Left wall of a diving robot's chest frame, which also takes the shoulder drive's 93 N m peak. Origin on the shoulder axis: y to the back, z up. The frame runs from y −84 to 92.

- Rails inside, M4: y −78 and 86, each at z −345, −260, −125, −52 and 38
- Floor inside, M4: z −369, y −50, 5 and 60
- Shoulder bracket inside, M5: y −35, z ±8, and y 16, z ±24; 6 mm dowels at y −4, z ±24
- Cross beams behind the bracket, M4: y −34 and −20, z ±22
- The bracket's upright passes outward at y −60 to −44, z ±32
- The joint's back lies 0.5 mm outside the plate; its 18 mm stub enters on the axis
- Sea water; 20 a year

With the joint's back only 0.5 mm away, the screw heads behind it must be flush. A 4 mm plate is thick enough: an M5 countersink goes 2.85 mm deep. Laser-cut 6061-T6, 176 × 422 mm, then countersunk and reamed from outside, makes it without bending or welding.

The shoulder's twist goes through the two dowels, 48 mm apart: 93 / 0.048 = 1.9 kN each, or 81 MPa where they bear on the plate. Their holes have 0.02 mm of play, so the plate still comes off the bracket.

A 17 × 65 mm slot passes the upright with 0.5 mm all round, and a 26 mm hole clears the stub by 4 mm. A 44 × 180 mm window below the shoulder takes out 85 g.

The part in CadQuery (millimetres):

```python
"""Side plate left."""

import cadquery as cq

CLEARANCE = {2.5: 2.9, 3: 3.4, 4: 4.5, 5: 5.5, 6: 6.6, 8: 9}
SUNK_HEAD = 2.24
PIN_PLAY = 0.02
FOOT_X = 46
FOOT_W = 64
FOOT_PILOT_H = 2
OUTPUT_PIN = (6, 10)
BRACKET_T = 14
BRACKET_ROWS = [(35, 8), (-16, 24)]
BRACKET_PIN = (4, 24)
BRACKET_PLAY = 0.5
STUB_WAY_D = 26
FRAME_X, FRONT_Y, BACK_Y = 158, -84, 92
SIDE_T = 4
FLOOR_T = 10
FLOOR_Z = -374
FRAME_TOP = 48
INNER_X = FRAME_X - SIDE_T
BAR_T = 12
SIDE_SCREW_Z = (-345, -260, -125, -52, 38)
FLOOR_SCREW_Y, SIDE_WINDOW = (-50, 5, 60), (-68, -24, -300, -120)
BEAM_Y, BEAM_Z, BEAM_SCREW = -27, (-22, 22), 7


def both_sides(half):
    """An outline from its half at +y."""
    return half + [(x, -y) for x, y in reversed(half) if y]


def span(width):
    return -width / 2, width / 2


def rounded_plate(y, z, width, height, r):
    """A piece as thick as the side plate, centred on (y, z), with rounded corners."""
    return cq.Workplane("YZ", origin=(INNER_X, y, z)).rect(width, height).extrude(SIDE_T).edges("|X").fillet(r)


BRACKET_SCREWS, BRACKET_PINS = both_sides(BRACKET_ROWS), both_sides([BRACKET_PIN])
BEAM_SCREWS = [(BEAM_Y + y, z) for z in BEAM_Z for y in span(2 * BEAM_SCREW)]
FRONT_RAIL_SCREWS, REAR_RAIL_SCREWS = ([(y, z) for z in SIDE_SCREW_Z] for y in (FRONT_Y + BAR_T / 2, BACK_Y - BAR_T / 2))
FLOOR_SCREWS = [(y, FLOOR_Z + FLOOR_T / 2) for y in FLOOR_SCREW_Y]
SIDE_SCREWS = FRONT_RAIL_SCREWS + REAR_RAIL_SCREWS + FLOOR_SCREWS + BEAM_SCREWS
SHOULDER_BOLTS, SHOULDER_PINS = ([(-x, y) for x, y in points] for points in (BRACKET_SCREWS, BRACKET_PINS))

y0, y1, z0, z1 = SIDE_WINDOW
window = rounded_plate((y0 + y1) / 2, (z0 + z1) / 2, y1 - y0, z1 - z0, 8)
# the bracket's upright passes with its pilot
bracket_way = rounded_plate(
    -FOOT_X - (BRACKET_T - FOOT_PILOT_H) / 2,
    0,
    BRACKET_T + FOOT_PILOT_H + 2 * BRACKET_PLAY,
    FOOT_W + 2 * BRACKET_PLAY,
    2 * BRACKET_PLAY,
)
outer_face = cq.Workplane("YZ", origin=(FRAME_X, 0, 0))

plate = (
    rounded_plate((FRONT_Y + BACK_Y) / 2, (FLOOR_Z + FRAME_TOP) / 2, BACK_Y - FRONT_Y, FRAME_TOP - FLOOR_Z, 2)
    .cut(window)
    .cut(bracket_way)
    .copyWorkplane(outer_face)
    .hole(STUB_WAY_D)
    .copyWorkplane(outer_face)
    .pushPoints(SIDE_SCREWS)
    .cskHole(CLEARANCE[4], SUNK_HEAD * 4, 90)
    .copyWorkplane(outer_face)
    .pushPoints(SHOULDER_BOLTS)
    .cskHole(CLEARANCE[5], SUNK_HEAD * 5, 90)
    .copyWorkplane(outer_face)
    .pushPoints(SHOULDER_PINS)
    .hole(OUTPUT_PIN[0] + PIN_PLAY)
)

result = plate
```
